The carrier under a powered drawer's bin. Datum: deck's upper face, z up, x from the middle, front toward -y.

- Slides: inner faces at x ±180.9, M4 screws from outside at z = 67, y = -50, 46 and 142.
- Bin: underside at z = 46, 350 mm square, centred on y = 45. A groove 16 mm wide and 3.5 mm deep runs along it at x = 0, from front to rear, and clears the heads of the rack's screws. M4 screws from above at x ±150, y = -80 and 100.
- A guarded drive rack hangs below with its top at z = 44, from y = -90 to 232. M3 screws come from above at y = -82, 65 and 212. It may sink at most 0.7 mm.
- A lock bolt at x = -140 has its rear face at y = 223.5. Its top is at z = 41 locked and 31 drawn.
- A proximity sensor at x = 140, y = 223, face at z = 42, must find metal when the drawer is shut.
- Load: 15 kg in the bin. Keep it light.
- 3,000 a year.

Everything here meets flat faces at fixed heights, which suits one folded sheet of 2 mm galvanised steel. Laser cutting and bending need no dies at 3,000 a year.

The sides fold up to the slides, and the floor lies at z = 44 to 46, between rack and bin. Clinch nuts take the M4 screws, since nobody can hold a loose nut there.

The rack hangs on the middle of a wide floor, so sag decides the shape. The front edge folds down and the rear edge folds up 24 mm as stiffening lips. Sag is estimated at 0.4 to 0.7 mm and still has to be tested. Two windows of 107 by 273 mm take out 0.9 kg and leave a 56 mm strip along the rack.

A 20 mm wide tab at the rear folds down to z = 34. The locked bolt overlaps it by 7 mm, and the drawn one clears it by 3. The rear lip stops at x = 124, so the sensor at 140 meets a square edge.

CAD program (FreeCAD, mm):

```python
"""Drawer tray."""

import FreeCAD as App
import Part
from FreeCAD import Vector

SKY = 1040  # long enough to cut right through the part
CLEAR = {3: 3.4, 4: 4.5, 5: 5.5, 6: 6.6, 10: 11}  # ISO 273 medium
CLINCH = {3: 4.2, 4: 5.4}  # holes for self-clinching nuts
SHEET = 2
FRAME_X = 194
SLIDE_T = 13.1
SLIDE_UP = 67
RAIL_YS = (-50, 46, 142)
TRAY_X, TRAY_YS, TRAY_UP, TRAY_SIDE = FRAME_X - SLIDE_T, (-125, 222), 44, 38
TRAY_WINDOW, TRAY_LIP_XS, FRONT_LIP, REAR_LIP = (28, 135, -88, 185), (160, 124), 10, 20  # the lips keep the rack from sagging into the pinion
BIN_UP = TRAY_UP + SHEET
BIN_SCREWS = [(x, y) for x in (-150, 150) for y in (-80, 100)]  # all stand clear of the body when the drawer is out
RACK_SCREW_YS = (-82, 65, 212)
LATCH_AT = (-140, 206)
STRIKE_W, STRIKE_L = 20, 8  # the strike of a full drawer passes over the drawn bolt


def panel(x0, x1, y0, y1, r=0):
    """A flat piece of the tray's sheet, with corners of radius r."""
    plate = Part.makeBox(x1 - x0, y1 - y0, SHEET, Vector(x0, y0, TRAY_UP))
    if r:
        plate = plate.makeFillet(r, [e for e in plate.Edges if e.Length < SHEET + 0.01])
    return plate


def holes(points, axis, d):
    """Holes along the axis, right through."""
    return [Part.makeCylinder(d / 2, 2 * SKY, p - axis * SKY, axis) for p in points]


BEND = 2 * SHEET  # from a flange's outer face to where the flat ends


def flange(a, b, up, length, tip):
    """Bends a flange towards up from the edge a to b of a sheet that lies to the right of that edge; inner radius SHEET."""
    along = b - a
    width = along.Length
    end_face = Part.Face(Part.makePolygon([
        Vector(0, 0, 0), Vector(width, 0, 0), Vector(width, 0, SHEET), Vector(0, 0, SHEET), Vector(0, 0, 0)]))
    bend = end_face.revolve(Vector(0, 0, BEND), Vector(1, 0, 0), 90)
    leg = Part.makeBox(width, SHEET, length, Vector(0, BEND - SHEET, BEND))
    leg = leg.makeFillet(tip, [e for e in leg.Edges
                               if e.Length < SHEET + 0.01 and e.CenterOfMass.z > BEND + length - 0.01])
    place = App.Placement(a, App.Rotation(along, up.cross(along), up, "XZY"))
    return bend.fuse(leg).transformed(place.toMatrix())


x = TRAY_X - BEND
X, Z = Vector(1, 0, 0), Vector(0, 0, 1)

window = panel(*TRAY_WINDOW, 10)
tray = panel(-x, x, *TRAY_YS).cut([window, window.mirror(Vector(0, 0, 0), X)])
tray = tray.cut(holes([Vector(*p, 0) for p in BIN_SCREWS], Z, CLINCH[4])
                + holes([Vector(0, y, 0) for y in RACK_SCREW_YS], Z, CLEAR[3]))

front, rear = TRAY_LIP_XS
y0, y1 = TRAY_YS
tray = tray.multiFuse([
    flange(Vector(-rear, y1, TRAY_UP), Vector(rear, y1, TRAY_UP), Z, REAR_LIP, 4),
    flange(Vector(-front, y0, BIN_UP), Vector(front, y0, BIN_UP), -Z, FRONT_LIP, 4),
    flange(*(Vector(LATCH_AT[0] + k * STRIKE_W / 2, y1, BIN_UP) for k in (1, -1)), -Z, STRIKE_L, 2),  # the latch's strike
    flange(Vector(x, y1, TRAY_UP), Vector(x, y0, TRAY_UP), Z, TRAY_SIDE, 8),
    flange(Vector(-x, y0, TRAY_UP), Vector(-x, y1, TRAY_UP), Z, TRAY_SIDE, 8),
]).removeSplitter()
tray = tray.cut(holes([Vector(0, y, SLIDE_UP) for y in RAIL_YS], X, CLINCH[4]))

result = tray
Part.show(result)
```
